- Left cheek of a switch mechanism; 20,000 operations, 50,000 a year.
- Datum: the mechanism's middle plane (x to the left), product's middle (v up), mounting face (d forward). Positions are (v, d).
- Inner face at x 18.7. It also keeps in a loose 37 mm knee pin.
- Cross pins with 3 mm tenons: cradle (12.3, 51.5), latch (-33.5, 57), cradle stop (25.9, 50.2). The cradle pin brings up to 460 N.
- Trip shaft, 6 mm: (-48, 77.5).
- Studs with 3 mm tenons: handle pivot (-4, 50.5), standing outward; knee stop (1.5, 60.3), standing inward. Handle's yoke swings at x 20.4, links to x 18.5.
- The plate stops two 5 mm pins of the yoke, about its pivot: one at 23.5 mm radius, 109° from up toward front, the other at 22.5 mm, 61.5°. About 200 N.
- Housing bosses: x 27.5, v 38.5 and -56.5, top d 63, pilots 2.4 mm.
- Housing deck behind the plate: d 45.6 above v -12.6, d 51.2 below v -17.6, a slope between.

These pivots must keep their places relative to one another, so they share one flat plate. At 50,000 a year a progressive die pierces, blanks and folds it. I use 1.5 mm P355 steel, zinc plated. At the cradle's pin the bearing stress is 460 / (3 x 1.5), or about 100 MPa, well below yield.

The outer face lies at x 20.2, which leaves 0.2 mm to the yoke. Both stud holes are therefore countersunk on the side away from the stud, so that the riveted ends finish flush.

One hump on the front edge stops the yoke at both ends of its swing. Its two flanks are radial to the yoke's pivot and offset by half a pin's diameter, so each pin lands squarely.

Two feet, 9 mm wide, fold outward onto the housing's bosses, clear of the moving parts between the plates. Their inside bend radius is 2 mm, more than the sheet's thickness.

The part in CadQuery (millimetres):

```python
"""Left side plate. Here x runs to the right, so the plate lies at negative x; y is v and z is d."""

import math

import cadquery as cq

SPLIT = 26
DECK_LOW = 45.6
DECK_MID = 51.2
CLOSED = -10


def turned(x, y, angle):
    a = math.radians(angle)
    return cq.Vector(x * math.cos(a) - y * math.sin(a), x * math.sin(a) + y * math.cos(a))


def corner(point, radius):
    return (point.x, point.y, radius)


def heading(a, b):
    return math.degrees(math.atan2(b.y - a.y, b.x - a.x))


ROTOR = cq.Vector(0, SPLIT)
CRANK_R = 13
CRANK_ANGLE = 38
PIN_D = 5
YOKE_PIVOT, CRADLE_PIVOT, LATCH_PIVOT, TRIP_PIVOT = cq.Vector(-4, 50.5), cq.Vector(12.3, 51.5), cq.Vector(-33.5, 57), cq.Vector(-48, 77.5)
KNEE = cq.Vector(1, 52.3)
CRANK = ROTOR + turned(CRANK_R, 0, CRANK_ANGLE + CLOSED)
LEAN = 14
RESET = 31.5
CRADLE_SWING = 14
RESET_PIN, LOCK_PIN = YOKE_PIVOT + turned(0, 23.5, 33 - LEAN), YOKE_PIVOT + turned(0, 22.5, -46 - LEAN)
NOSE, NOSE_ANGLE, TAIL_ANGLE = 5, -57, 8.5  # the lower links' slanted ends; the cradle's tail
STOP_PIN = CRADLE_PIVOT + turned(13.7, 0, TAIL_ANGLE - CRADLE_SWING)
FRAME_PINS = [CRADLE_PIVOT, LATCH_PIVOT, STOP_PIN]
SIDE_T = 1.5
BEND_R = 2
FRAME_X = 18.7
TENON_HOLE = 3.1
STUD_D = 4.5
STUD_SINK = 4.6
KNEE_STOP = KNEE + turned(NOSE + STUD_D / 2, 3.5, heading(CRANK, KNEE) + NOSE_ANGLE)  # it also kicks the knee aside in a trip
FOOT = 63
FOOT_X = 27.5
FOOT_END = 32.5
FOOT_W = 9
FEET = (38.5, -56.5)
SCREW_HOLE = 3.3
SHAFT_END_D = 6
FOOT_FOLD = FOOT + SIDE_T + BEND_R
ON_STOP, RESET_STOP = heading(YOKE_PIVOT, RESET_PIN), heading(YOKE_PIVOT, LOCK_PIN) + RESET
SIDE_PLATE = [(-10.6, DECK_LOW, 2), (31, DECK_LOW, 2), (31, 69.5, 1.4),
              (FEET[0] - FOOT_W / 2, 69.5, 1.4), (FEET[0] - FOOT_W / 2, FOOT_FOLD, 0), (FEET[0] + FOOT_W / 2, FOOT_FOLD, 0), (FEET[0] + FOOT_W / 2, 77, 3),
              (23, 77, 3), (20, 58.5, 3), (13.6, 58.5, 2), (10, 64.3, 8),
              *[corner(YOKE_PIVOT + turned(r, PIN_D / 2, RESET_STOP), 1.5) for r in (19.6, 27)],  # this hump stops the yoke at reset
              *[corner(YOKE_PIVOT + turned(r, -PIN_D / 2, ON_STOP), 1.5) for r in (27.5, 20.6)],  # and at on
              (-15.8, 67.4, 8), (-22, 60.5, 2), (-26.5, 63, 3), (-37, 72.5, 3),
              (-42, 84, 4), (FEET[1] - FOOT_W / 2, 84, 4), (FEET[1] - FOOT_W / 2, FOOT_FOLD, 0), (FEET[1] + FOOT_W / 2, FOOT_FOLD, 0),
              (FEET[1] + FOOT_W / 2, 69, 1.2), (-49.5, 69, 1.2), (-49.5, 62, 2), (-40, 58.5, 2), (-37.8, DECK_MID + 0.2, 2), (-15.8, DECK_MID + 0.2, 2)]


def profile(corners):
    """A flat outline from its corners (x, y, radius)."""
    points = [c[:2] for c in corners]
    outline = cq.Sketch().polygon(points + points[:1])
    for x, y, r in corners:
        if r:
            outline = outline.reset().vertices(cq.selectors.NearestToPointSelector((x, y, 0))).fillet(r)
    return outline.reset()


def make_foot():
    """A foot at y = 0, with the quarter bend that joins it to the plate."""
    knuckle = FRAME_X + SIDE_T + BEND_R
    outer = (BEND_R + SIDE_T) * math.sqrt(0.5)
    inner = BEND_R * math.sqrt(0.5)
    return (
        cq.Workplane("XZ")
        .moveTo(-FOOT_END, FOOT)
        .lineTo(-knuckle, FOOT)
        .threePointArc((-knuckle + outer, FOOT_FOLD - outer), (-FRAME_X, FOOT_FOLD))
        .lineTo(-FRAME_X - SIDE_T, FOOT_FOLD)
        .threePointArc((-knuckle + inner, FOOT_FOLD - inner), (-knuckle, FOOT + SIDE_T))
        .lineTo(-FOOT_END, FOOT + SIDE_T)
        .close()
        .extrude(FOOT_W / 2, both=True)
        .copyWorkplane(cq.Workplane("XY", origin=(-FOOT_X, 0, FOOT + SIDE_T)))
        .pushPoints([(0, 0)])
        .hole(SCREW_HOLE)
    )


def make_left_side_plate():
    side = (
        cq.Workplane("YZ", origin=(-FRAME_X - SIDE_T, 0, 0))
        .placeSketch(profile(SIDE_PLATE))
        .extrude(SIDE_T)
        # from the inner face
        .copyWorkplane(cq.Workplane("YZ", origin=(-FRAME_X, 0, 0)))
        .pushPoints([TRIP_PIVOT])
        .hole(SHAFT_END_D + 0.2)
        .pushPoints(FRAME_PINS)
        .hole(TENON_HOLE)
        .pushPoints([YOKE_PIVOT])
        .cskHole(TENON_HOLE, STUD_SINK, 90)
        # from the outer face
        .copyWorkplane(cq.Workplane("ZY", origin=(-FRAME_X - SIDE_T, KNEE_STOP.x, KNEE_STOP.y)))
        .pushPoints([(0, 0)])
        .cskHole(TENON_HOLE, STUD_SINK, 90)
    )
    foot = make_foot()
    for v in FEET:
        side = side.union(foot.translate((0, v, 0)))
    return side


result = make_left_side_plate()
```
